By hand, perhaps in gloves, an operator screws this part home to lock a drone's folding arm and backs it off to fold it. With x running out along the arm from the hinge, it closes over a split cone of 4° a side, 50 mm across at x = 14, with a steeper lead-in from x = 28 to its end at x = 32, half on each side of the joint, whose play and tolerances add up to 0.25 mm on the diameter; it runs on the arm's M45 × 2 thread from x = 33 to 58, must clear the cone when open, and meets a stop at x = 74. The hinge's ears reach x = 9 and the lug between them x = 11, the rotor shakes the joint, grit and spray get in, and 6,000 are needed a year.

The sleeve has to clear x = 32 when open and still lie over the cone when shut. I start it at x = 15 and end it at 56, so 18 mm of travel, nine turns, brings its mouth to 33 and its end to the stop.

Inside, the 4° cone runs to x = 32, and the thread starts at 35. Those 3 mm let the sleeve run on past its nominal seat and take up 0.42 mm on the diameter, where 0.25 is asked.

I turn it from 6061-T6 tube in two chuckings. The outside is smooth, 54 mm at the mouth, tapering to 51 mm, with a 53 mm ring behind for the fingers. An M3 hole through the ring takes a nylon-tipped screw that drags on the thread, so vibration can't turn the sleeve back. Bare aluminium would gall on a gritty thread that is worked daily, so it is anodised.

The model, in CadQuery:

```python
"""Lock sleeve. Its axis is z, which is the brief's x, from the same zero."""

import math
import cadquery as cq

HEAD_D = 50
CONE_FROM = 14
CONE_ANGLE = 4
TONGUE_END = 32
LOCK_D = 45
LOCK_SPARE = 3
SLEEVE_D, SLEEVE_FROM, SLEEVE_END, SLEEVE_LAND, SLEEVE_WAIST = 54, 15, 56, 4, 51  # smooth: it tapers from a land at its mouth to a waist in front of the ring
SLEEVE_RING_D = 53
SLEEVE_RING_W = 9
DRAG_AT = SLEEVE_END - SLEEVE_RING_W / 2


def lean(height, angle):
    return height * math.tan(math.radians(angle))


def cone_radius(x):
    """The radius of the lock's cone at the brief's x: on both halves of the joint, and in the sleeve."""
    return HEAD_D / 2 - lean(x - CONE_FROM, CONE_ANGLE)


RING_FROM = SLEEVE_END - SLEEVE_RING_W
SLEEVE_OUTSIDE = [(SLEEVE_D / 2 - 0.5, SLEEVE_FROM), (SLEEVE_D / 2, SLEEVE_FROM + 0.5), (SLEEVE_D / 2, SLEEVE_FROM + SLEEVE_LAND), (SLEEVE_WAIST / 2, RING_FROM - 2), (SLEEVE_WAIST / 2, RING_FROM),
                  (SLEEVE_RING_D / 2, RING_FROM + 1), (SLEEVE_RING_D / 2, SLEEVE_END - 1), (SLEEVE_WAIST / 2, SLEEVE_END)]
NUT_FROM = TONGUE_END + LOCK_SPARE  # the spare run takes up 0.4 on the cone's diameter, where play and tolerances ask 0.25 at most
SLEEVE_MOUTH = [(cone_radius(SLEEVE_FROM) + 0.4, SLEEVE_FROM), (cone_radius(SLEEVE_FROM + 1.5), SLEEVE_FROM + 1.5), (cone_radius(TONGUE_END), TONGUE_END), (cone_radius(TONGUE_END), NUT_FROM)]

sleeve = (
    cq.Workplane("XZ")
    .polyline([*SLEEVE_OUTSIDE, (LOCK_D / 2, SLEEVE_END), (LOCK_D / 2, NUT_FROM + 0.6), *SLEEVE_MOUTH[::-1]])
    .close()
    .revolve(360, (0, 0, 0), (0, 1, 0))
)

# for the drag screw: M3, the thread at its major diameter, through one wall
drag_hole = cq.Workplane("YZ", origin=(-SLEEVE_D / 2, 0, DRAG_AT)).circle(3 / 2).extrude(9)

result = sleeve.cut(drag_hole)
```
